A robot dog is pushed along by its rear wheels and slides on two fixed front legs. I need that leg, one piece for left and right.

It lies flat against the body's side. Datum: the upper rivet, x forward, z up.
- Second rivet at x 12, z -6.
- The foot should touch the desk between x 20 and 30, and z -35 and -39.

Children also use the piece in builds of their own, so it has to follow the kit's standard: 3 mm thick, 4 mm holes on a 6 mm grid, each recessed 5 mm across and 0.7 mm deep on both faces.

In normal use a foot carries about 0.2 N and slides. A child leaning on the robot can put 20 N on one foot. Indoor use. We build 20,000 robots a year, with two legs each.

A plate on the kit's grid does this job and stays useful in other builds. The two rivets lie two pitches apart one way and one pitch the other. A leg two holes wide meets both when it slants 36.87 degrees from upright, and that also carries the foot forward.

The length follows from the floor. Each hole adds 6 x 0.8 = 4.8 mm of height. With eight holes the lowest corner is 42 x 0.8 + 3 = 36.6 mm below the datum, within the range. Seven give 31.8 and nine 41.4.

So the leg measures 48 x 12 x 3 mm. Its R3 corners let the foot slide without catching.

With 20 N on the foot, the section through two holes at the lower rivet sees 20 x 15.6 / 24 = 13 MPa. ABS carries that. The plate is the same from both faces, so it fits either side, and it moulds in a simple two-plate tool whose pins meet in the holes.

CAD program (CadQuery, mm):

```python
"""Leg, drawn flat: x runs down its length, z out from the body, and the origin is in the middle of the face against the body.

The brief's datum, the upper rivet, is the corner hole at x -21, with y 3 on the left leg and y -3 on the right.
"""

import cadquery as cq

PITCH = 6
PLATE_T = 3
HOLE_D = 4
RECESS_D = 5
RECESS_H = 0.7
LEG_HOLES = 8

rows = 2
columns = LEG_HOLES

plate = (
    cq.Workplane("XY")
    .box(columns * PITCH, rows * PITCH, PLATE_T, centered=(True, True, False))
    .edges("|Z")
    .fillet(PITCH / 2)
)

# Rivet holes, recessed on both faces
plate = (
    plate.faces(">Z")
    .workplane(origin=(0, 0, 0))
    .rarray(PITCH, PITCH, columns, rows)
    .cboreHole(HOLE_D, RECESS_D, RECESS_H)
    .faces("<Z")
    .workplane(origin=(0, 0, 0))
    .rarray(PITCH, PITCH, columns, rows)
    .circle(RECESS_D / 2)
    .cutBlind(-RECESS_H)
)

result = plate
```
